This part carries one end of every shaft in a small clockwork motor and holds the opposite plate 16 mm away. The datum is the key shaft's axis; "behind" is toward the toy's back.
- Shafts: 3 mm at the datum; 2 mm, 14 below; 1.5 mm pivots 6.35 behind, at 18.9 and 27.9 below.
- The opposite plate has slots 2.8 × 0.7 mm: one 13.25 above the datum, two 38.25 below and 4 either side.
- The mainspring's outer end is a loop for a bar 8 mm wide and 0.5 thick, 13.25 above the datum. Fully wound it pulls with 50 N mm.
- The toy's back wall, 0.25 mm thick, has its inner face 17.25 behind, with slots 2.8 × 0.7 mm at datum height and 22 above.
- The 2 mm shaft loads its bearing with up to 5 N, for about four hours in all.
- Pivots must be reachable for oil once the plates are joined.
- 100,000 a year.

Bearings, spacers, spring anchorage and mounting are all made from one blank of 0.5 mm DC01. All bearing holes and the outline are cut in one stroke, so the gear centres depend on the die and not on assembly. Plain holes, 0.1 mm over their shafts and oiled, are enough: 5 N on 2 × 0.5 mm is 5 MPa.

Two bridges are bent up to set the 16 mm gap. The upper one is 8 mm wide and is also the bar for the mainspring's loop, so no spring post is needed. The lower one is 14 mm wide. Three tangs on their ends pass the opposite plate and are folded over.

The rear edge runs out to the toy's back wall and ends in two tabs, 22 mm apart. They take the winding torque as a couple of about 50/22 = 2.3 N. Two windows, 8 × 13 mm, let an oiler in.

The part in FreeCAD (millimetres):

```python
"""Right plate. x is to the toy's rear, y up, and the bridges stand toward +z; the datum, the key shaft's axis, is at x = 0, y = 64."""

import math
import FreeCAD as App
import Part
from FreeCAD import Vector

TIN = 0.25
TAB_W, TAB_LEG, TAB_R = 2.5, 1.8, 0.1
BACK_DEPTH = 17.5
PLAY = 0.1
PLATE_T = 0.5
PLATE_R = 0.5
CASE_W = 16
CASE_FRONT, CASE_REAR, CASE_BOTTOM, CASE_TOP, BRIDGE_W = -8, 12.5, 26.5, 76.5, (14, 8)
CASE_TABS, TANGS, HORN_Y, HORN_Z = (64, 86), (-4, 4), 8, 89
OIL_WINDOWS, OIL_WINDOW = ((-1, 37.5), (9.5, 68)), (8, 13, 2)
ARBOR_Z = 64
ARBOR_D = 3
MODULE = 0.5
MAIN_TEETH = 48
SECOND_TEETH = 24
PINION_TEETH = 8
ESCAPE_ANGLE = -37.5
ANCHOR_DROP = 9
SHAFT_D = 2
PIVOT_D = 1.5
CRANK_Z = ARBOR_Z - MODULE * (MAIN_TEETH + PINION_TEETH) / 2
ESCAPE_SPAN = MODULE * (SECOND_TEETH + PINION_TEETH) / 2
ESCAPE_Y = ESCAPE_SPAN * math.cos(math.radians(ESCAPE_ANGLE))
ESCAPE_Z = CRANK_Z + ESCAPE_SPAN * math.sin(math.radians(ESCAPE_ANGLE))
ANCHOR_Z = ESCAPE_Z - ANCHOR_DROP


def rounded(corners):
    """A face in XY with corners (x, y, radius)."""
    points = [Vector(x, y, 0) for x, y, _ in corners]
    arcs, ends = [], []
    for i, (x, y, r) in enumerate(corners):
        p = points[i]
        if not r:
            arcs.append(None)
            ends.append((p, p))
            continue
        a = (points[i - 1] - p).normalize()
        b = (points[(i + 1) % len(points)] - p).normalize()
        half = a.getAngle(b) / 2
        start = p + a * (r / math.tan(half))
        end = p + b * (r / math.tan(half))
        middle = p + (a + b).normalize() * (r / math.sin(half) - r)
        arcs.append(Part.Arc(start, middle, end).toShape())
        ends.append((start, end))
    edges = []
    for i, arc in enumerate(arcs):
        edges.append(Part.LineSegment(ends[i - 1][1], ends[i][0]).toShape())
        if arc:
            edges.append(arc)
    return Part.Face(Part.Wire(edges))


def strip(width, t, radius, points, tip=0):
    """A strip, wide along y, whose middle runs through three points (x, z), along +x and then +z; radius is the inside of its bend."""
    (x0, z0), (x1, _), (_, z1) = points
    side = rounded([
        (x0, z0 - t / 2, 0),
        (x1 + t / 2, z0 - t / 2, radius + t),
        (x1 + t / 2, z1, 0),
        (x1 - t / 2, z1, 0),
        (x1 - t / 2, z0 + t / 2, radius),
        (x0, z0 + t / 2, 0),
    ])
    side = side.rotated(Vector(0, 0, 0), Vector(1, 0, 0), 90).translated(Vector(0, -width / 2, 0))
    part = side.extrude(Vector(0, width, 0))
    if tip:
        edges = [e for e in part.Edges if abs(e.CenterOfMass.z - z1) < 1e-5 and abs(e.Length - t) < 1e-5]
        part = part.makeFillet(tip, edges)
    return part


def placed(shape, root, way, toward):
    """The shape with its origin at root, its x along way and its z along toward."""
    way, toward = Vector(*way), Vector(*toward)
    turn = App.Rotation(way, toward.cross(way), toward, "ZXY")
    return shape.transformed(App.Placement(Vector(*root), turn).toMatrix())


def tab(root, way, toward, stand, t=TIN, width=TAB_W, leg=TAB_LEG):
    """A tab that leaves an edge at root, passes a wall that ends at stand, and is folded flat on it."""
    corner = stand + t / 2
    points = [(-t, 0), (corner, 0), (corner, leg)]
    return placed(strip(width, t, TAB_R, points, tip=width / 3), root, way, toward)


BEARINGS = [((0, ARBOR_Z), ARBOR_D + PLAY), ((0, CRANK_Z), SHAFT_D + PLAY), ((ESCAPE_Y, ESCAPE_Z), PIVOT_D + PLAY), ((ESCAPE_Y, ANCHOR_Z), PIVOT_D + PLAY)]
BRIDGE_OUT = PLATE_R + PLATE_T / 2
BRIDGES = [(CASE_BOTTOM, -1, BRIDGE_W[0], TANGS), (CASE_TOP, 1, BRIDGE_W[1], (0,))]  # root, way, width, tangs
CASE_BACK = BACK_DEPTH - TIN


def plate_outline(beyond):
    """The rear edge, drawn up to a horn, stands against the body's back; beyond is how far the plate reaches past the bridges' roots, here 0."""
    low, high = CASE_BOTTOM - beyond, CASE_TOP + beyond
    rear = [(CASE_REAR, low, 3), (CASE_REAR, ARBOR_Z - 8, 2), (CASE_BACK, ARBOR_Z - 3, 1), (CASE_BACK, HORN_Z, 1), (CASE_REAR, HORN_Z, 1), (HORN_Y, high, 2)]
    return [(CASE_FRONT, low, 0.8), *rear, (CASE_FRONT, high, 3)]


def plate(beyond, outward):
    part = rounded(plate_outline(beyond)).extrude(Vector(0, 0, PLATE_T))
    for (x, y), d in BEARINGS:
        part = part.cut(Part.makeCylinder(d / 2, PLATE_T + 2, Vector(x, y, -1)))
    w, h, r = OIL_WINDOW
    for x, y in OIL_WINDOWS:
        window = rounded([
            (x - w / 2, y - h / 2, r),
            (x + w / 2, y - h / 2, r),
            (x + w / 2, y + h / 2, r),
            (x - w / 2, y + h / 2, r),
        ])
        part = part.cut(window.translated(Vector(0, 0, -1)).extrude(Vector(0, 0, PLATE_T + 2)))
    for z in CASE_TABS:
        part = part.fuse(tab((CASE_BACK, z, PLATE_T / 2), (1, 0, 0), (0, 0, outward), TIN, PLATE_T))
    return part.removeSplitter()


part = plate(0, -1)
for root, way, width, tangs in BRIDGES:
    bridge = strip(width, PLATE_T, PLATE_R, [(-PLATE_T, 0), (BRIDGE_OUT, 0), (BRIDGE_OUT, CASE_W + PLATE_T / 2)])
    part = part.fuse(placed(bridge, (0, root, PLATE_T / 2), (0, way, 0), (0, 0, 1)))
    for y in tangs:
        part = part.fuse(tab((y, root + way * BRIDGE_OUT, PLATE_T + CASE_W), (0, 0, 1), (0, -way, 0), PLATE_T, PLATE_T))

result = part.removeSplitter()
Part.show(result)
```
